Front cover of a height gauge's reading head. Datum: board centre, z forward from its back.

- Board 50 x 80 x 1.6 mm. Screws of 2.2 mm clamp it at (±21.5, -37), (±21.5, 30.5), (-21.5, 36.5), (-21.5, -18.75), (21.5, -4.25).
- Slider behind: 50 x 96 mm, from z -12.2 to 1.8 at its ends and lug. Its arm and lug leave at lower and upper left, the 33 mm upright at both ends; arm and upright reach z -0.2. Right: M5 lock screw at y 7, adjusters at ±26, all at z -5.2.
- Display 41 x 19.6 x 2.8 mm at y 18, with a 1 mm window. Between it and the board: connector strip 43 x 1.6 mm at y 26.8, foam pad 43 x 4 mm at y 10.2.
- Keys: 10.5 x 5.5 mm at (0, 34); 8.5 x 3.5 mm at x -15, y 3, -11.5, -26 and x 15, y 3, -11.5. Rims 1 mm thick.
- Cell 16 x 3.2 mm at (15.2, -28), underside z 5; side contact towards upper left, leaf from below.
- Its 19.5 x 1.5 mm dovetail cover slides in from the right and latches.
- Data socket 7 x 4.5 mm, right, y 36.5.
- One side core; 2,000 a year.

So many seats in one piece call for a moulding, and ABS suits a handled cover. Walls are 2 mm with 1 degree of draft. With 1 mm round the slider, the outside becomes 56 x 102 mm.

Everything hangs from the inner face at z 9. Seven 4.8 mm bosses reach the board, so the housing bears on the board alone. A frame locates window and display, and ribs stop 0.9 mm above the board to grip the 1 mm key rims.

The cell has a 16.4 mm well with a 1.5 mm floor that keeps it level. The floor is slotted for the leaf, and the wall is open for the side contact. Two small ribs stand on the contacts' feet and relieve the solder.

The dovetail and the data socket both open to the right, so a single side core forms them. A small barb under the roof catches the cover's latch. The notches for upright, arm, lug and screws open to the rear rim, so they need no further core.

The part in build123d (millimetres):

```python
"""Housing."""

from build123d import *

BEAM_T = 10
ARM_W = 16
GUIDE_W = 50
GUIDE_T = 14
SLIDER_L = 96
LUG_L = 12
LOCK_Z = 7
AIR_GAP = 0.2  # from the board's back to the upright
HUMP_Z = 26
THUMB_D = 5
CASE_W, CASE_H, CASE_R, CASE_EDGE, FRONT, RIM, WALL, DRAFT = 56, 102, 4.5, 2.5, 11, -11, 2, 1
INSIDE = FRONT - WALL
VIEW_W, VIEW_H, VIEW_Y, BEZEL = 37, 15, 17.5, 0.8
ZERO_KEY, ZERO_AT = (10.5, 5.5), (0, 34)
KEY = (8.5, 3.5)
KEY_X = 15
KEY_Y = 3
KEY_PITCH = 14.5
KEYS_AT = [(side * KEY_X, KEY_Y - row * KEY_PITCH) for side, rows in ((-1, 3), (1, 2)) for row in range(rows)]
KEY_RIM = 1
RIB = 1.2
BOSS_D = 4.8
BOARD_T = 1.6
LCD_W = 41
LCD_H = 19.6
LCD_Y = 18
LEDGE = 2
PANE_T = 1
ZEBRA_L = 43
ZEBRA_W = 1.6
PAD_W = 4
ZEBRA_Y, PAD_Y = LCD_Y + (LCD_H - LEDGE) / 2, LCD_Y - (LCD_H - PAD_W) / 2
SCREW_X = 21.5
SCREW_Y = (-37, 30.5)
CASE_SCREWS = [(side * SCREW_X, y) for side in (-1, 1) for y in SCREW_Y]  # they clamp the board between housing and slider
BOARD_SCREWS = [(-SCREW_X, 36.5), (-SCREW_X, KEY_Y - 1.5 * KEY_PITCH), (SCREW_X, KEY_Y - KEY_PITCH / 2)]
CELL_D, CELL_H, CELL_X, CELL_Y = 16, 3.2, 15.2, -28
LID_X, LID_W, LID_T, DOVETAIL = 5.5, 19.5, 1.5, 60
LATCH_L = 12.5
LATCH_W = 8
LATCH_T = 1.3
EYE_X = -5.5
EYE_W = 4
BARB_H = 0.7
ROOF_LEAD = 0.9
MINUS_T, PLUS_T, CONTACT_W, MINUS_TURN, PLUS_TURN = 0.3, 0.2, 3.5, 90, 135
LID_Z = FRONT - LID_T
CELL_Z = LID_Z - LATCH_T - CELL_H
WELL_D, WELL_Z, WELL_FLOOR = CELL_D + 0.4, CELL_Z - 0.2, 1.5
PORT_Y, PORT_W, PORT_H = 36.5, 7, 4.5
PORT_Z = BOARD_T + PORT_H / 2
SOCKET_X, SOCKET_L = 21, 7


def by_cell(turn, radius=0):
    return Pos(CELL_X, CELL_Y) * Rot(0, 0, turn) * Pos(radius, 0)


LEAF_RISE = CELL_Z - BOARD_T - MINUS_T
MINUS_CONTACT = [(12.5, 0), (9, 0), (-1, LEAF_RISE), (-2.2, LEAF_RISE)]
PLUS_CONTACT = [(17.5, 0), (12.5, 0), (9.3, 1), (CELL_D / 2, 4.8), (9.4, 7.6)]
MINUS_FOOT, PLUS_FOOT = by_cell(MINUS_TURN, MINUS_CONTACT[0][0] - 1.5), by_cell(PLUS_TURN, PLUS_CONTACT[0][0] - 1.5)


def case_body(inset=0):
    with BuildPart() as body:
        with BuildSketch(Plane.XY.offset(RIM)):
            RectangleRounded(CASE_W - 2 * inset, CASE_H - 2 * inset, CASE_R - inset)
        extrude(amount=FRONT - RIM - inset, taper=DRAFT)
        fillet(body.edges().group_by(Axis.Z)[-1], max(CASE_EDGE - inset, 1))
    return body.part


def side_openings(reach=20):
    """The battery cover's dovetail and the data port, both open to the right."""
    with BuildPart() as openings:
        with BuildSketch(Plane.YZ.offset(LID_X - 0.1)), Locations((CELL_Y, LID_Z)):
            Trapezoid(LID_W + 0.2, 2 * LID_T, DOVETAIL, align=(Align.CENTER, Align.MIN))
        extrude(amount=CASE_W / 2 - LID_X + reach, taper=-0.5)
        with BuildSketch(Plane.YZ.offset(CASE_W / 2 - WALL - 1)):
            with Locations((PORT_Y, PORT_Z)):
                RectangleRounded(PORT_W, PORT_H, 1)
            with Locations((CELL_Y, LID_Z)):
                Rectangle(LATCH_W + 1, 2 * LATCH_T + 1.2)
        extrude(amount=WALL + 1 + reach, taper=-0.5)
    return openings.part


def front_openings():
    """The cell's well and the bevel round the display, both open to the front."""
    with BuildPart() as openings:
        with BuildSketch(Plane.XY.offset(WELL_Z)), Locations((CELL_X, CELL_Y)):
            Circle(WELL_D / 2)
        extrude(amount=FRONT - WELL_Z, taper=-0.5)
        with BuildSketch(Plane.XY.offset(FRONT - BEZEL)), Locations((0, VIEW_Y)):
            RectangleRounded(VIEW_W, VIEW_H, 0.8)
        extrude(amount=BEZEL, taper=-45)
    return openings.part


ceiling = Plane.XY.offset(INSIDE)
with BuildPart() as housing:
    add(case_body())
    add(case_body(WALL), mode=Mode.SUBTRACT)
    over_lips = (GUIDE_T - BEAM_T) / 2 - AIR_GAP + 0.5
    notches = [
        ((0, 0), (GUIDE_W - 6, 2 * CASE_H), 0.3),  # beam
        ((-CASE_W / 2, SLIDER_L / 2), (16, 2 * LUG_L + 2.4), over_lips),  # lug
        ((-CASE_W / 2, -SLIDER_L / 2), (16, 2 * ARM_W + 2.4), 0.3),  # arm
        ((CASE_W / 2, LOCK_Z), (8, THUMB_D + 1.5), -2),  # lock screw
        *[((CASE_W / 2, y), (8, 2.5), -4) for y in (-HUMP_Z, HUMP_Z)]]  # hex key for the adjusters
    for at, size, top in notches:
        with BuildSketch(Plane.XY.offset(RIM)), Locations(at):
            Rectangle(*size)
        extrude(amount=top - RIM, taper=DRAFT, mode=Mode.SUBTRACT)
    # ribs hold the keys' rims on the board
    rib_runs = [(0, ZERO_KEY, LCD_Y, ZERO_AT[1] + 6), (-KEY_X, KEY, KEYS_AT[2][1] - 5, LCD_Y - LCD_H / 2),
                (KEY_X, KEY, KEYS_AT[4][1] - 5.5, LCD_Y - LCD_H / 2)]
    with BuildSketch(ceiling):
        for x, (width, _), low, high in rib_runs:
            with Locations((x, (low + high) / 2)), GridLocations(width + 4.5, 0, 2, 1):
                Rectangle(RIB, high - low)
    extrude(amount=BOARD_T + 0.9 * KEY_RIM - INSIDE, taper=0.5)
    # frame round the display
    with BuildSketch(ceiling), Locations((0, LCD_Y)):
        Rectangle(ZEBRA_L + 0.2 + 2 * RIB, LCD_H + 0.3 + 2 * RIB)
    extrude(amount=BOARD_T - INSIDE, taper=0.5)
    with BuildSketch(ceiling), Locations((0, LCD_Y)):
        Rectangle(LCD_W + 0.3, LCD_H + 0.3)
    extrude(amount=-INSIDE, taper=-0.5, mode=Mode.SUBTRACT)
    for y, width in ((ZEBRA_Y, ZEBRA_W), (PAD_Y, PAD_W)):
        with BuildSketch(), Locations((0, y)):
            Rectangle(ZEBRA_L + 0.2, width + 0.2)  # slots take the ends of strip and pad
        extrude(amount=INSIDE - PANE_T, taper=0.5, mode=Mode.SUBTRACT)
    # data socket: three walls guide and stop the plug, and two rails hold it down on the board's pads
    with BuildSketch(ceiling), Locations((SOCKET_X + SOCKET_L / 2, PORT_Y)):
        Rectangle(SOCKET_L + RIB, PORT_W + 2 * RIB, align=(Align.MAX, Align.CENTER))
        Rectangle(SOCKET_L, PORT_W, align=(Align.MAX, Align.CENTER), mode=Mode.SUBTRACT)
    extrude(amount=over_lips - INSIDE, taper=0.5)
    with BuildSketch(ceiling), Locations((SOCKET_X - RIB / 4, PORT_Y)), GridLocations(0, 0.4 * PORT_W, 1, 2):
        Rectangle(SOCKET_L + RIB / 2, RIB)
    extrude(amount=BOARD_T + PORT_H - INSIDE, taper=0.5)
    # floor under the battery cover, and the cell's well with a gap for the plus contact
    with BuildSketch(ceiling.offset(1)), Locations((LID_X - WALL, CELL_Y)):
        Rectangle(CASE_W / 2 - LID_X + 0.3, LID_W + 5, align=(Align.MIN, Align.CENTER))
    extrude(amount=-2.2, taper=DRAFT)
    with BuildSketch(ceiling), Locations((CELL_X, CELL_Y)):
        Circle(WELL_D / 2 + RIB)
    extrude(amount=WELL_Z - WELL_FLOOR - INSIDE, taper=0.5)
    with BuildSketch() as gap, Locations(by_cell(PLUS_TURN, CELL_D / 2)):
        Rectangle(5, CONTACT_W + 2.6)
    extrude(amount=LID_Z + 0.2, taper=DRAFT, mode=Mode.SUBTRACT)
    # way for the cover's latch, its lead-in, and a barb with 30 degrees to go in and 50 to come out
    with BuildSketch(), Locations((LID_X - LATCH_L - 0.6, CELL_Y)):
        Rectangle(CASE_W / 2 - WALL - LID_X + LATCH_L, LATCH_W + 1, align=(Align.MIN, Align.CENTER))
    extrude(amount=LID_Z + 0.2, taper=DRAFT, mode=Mode.SUBTRACT)
    with BuildSketch(Plane.XZ.offset(-CELL_Y)), Locations((LID_X - 0.1, LID_Z + 0.2)):
        Polygon((-3 * ROOF_LEAD, 0), (0, 0), (0, ROOF_LEAD), align=None)
    extrude(amount=LATCH_W / 2 + 0.3, both=True, mode=Mode.SUBTRACT)
    with BuildSketch(Plane.XZ.offset(-CELL_Y)), Locations((EYE_X, LID_Z)):
        Polygon((-0.1, 0.2), (0.65, -BARB_H), (2.2, 0.2), align=None)
    extrude(amount=EYE_W / 2 - 0.4, both=True)
    # the well's floor keeps the cell level; the minus leaf rises through it
    with BuildSketch(Plane.XY.offset(WELL_Z)):
        with Locations((CELL_X, CELL_Y)):
            Circle(CELL_D / 2)
        add(gap.sketch, mode=Mode.SUBTRACT)
    extrude(amount=-WELL_FLOOR)
    with BuildSketch(), Locations(by_cell(MINUS_TURN, 2)):
        Rectangle(10, CONTACT_W + 1.5)
    extrude(amount=WELL_Z, taper=DRAFT, mode=Mode.SUBTRACT)
    # a rib stands on each contact's foot and relieves its solder
    for foot, thickness in ((MINUS_FOOT, MINUS_T), (PLUS_FOOT, PLUS_T)):
        with BuildSketch(ceiling), Locations(foot):
            Rectangle(RIB, CONTACT_W)
        extrude(amount=BOARD_T + thickness - INSIDE, taper=0.5)
    # bosses for 2.2 tapping screws; the housing bears on the board alone
    with BuildSketch(ceiling), Locations(*CASE_SCREWS, *BOARD_SCREWS):
        Circle(BOSS_D / 2)
    extrude(amount=BOARD_T - INSIDE, taper=0.5)
    for x, y in CASE_SCREWS + BOARD_SCREWS:
        under_cover = x > LID_X and abs(y - CELL_Y) < LID_W / 2
        with BuildSketch(Plane.XY.offset(BOARD_T)), Locations((x, y)):
            Circle(1.8 / 2)
        extrude(amount=(LID_Z - 1 if under_cover else INSIDE + 0.4) - BOARD_T, taper=0.5, mode=Mode.SUBTRACT)
    add(side_openings(), mode=Mode.SUBTRACT)
    with BuildSketch(Plane.XY.offset(FRONT)):
        with Locations((0, VIEW_Y)):
            RectangleRounded(VIEW_W, VIEW_H, 0.8)
        for (width, height), places in ((ZERO_KEY, [ZERO_AT]), (KEY, KEYS_AT)):
            with Locations(*places):
                RectangleRounded(width + 0.3, height + 0.3, 1.1)
    extrude(amount=-WALL, taper=-DRAFT, mode=Mode.SUBTRACT)
    add(front_openings(), mode=Mode.SUBTRACT)

result = housing.part
```
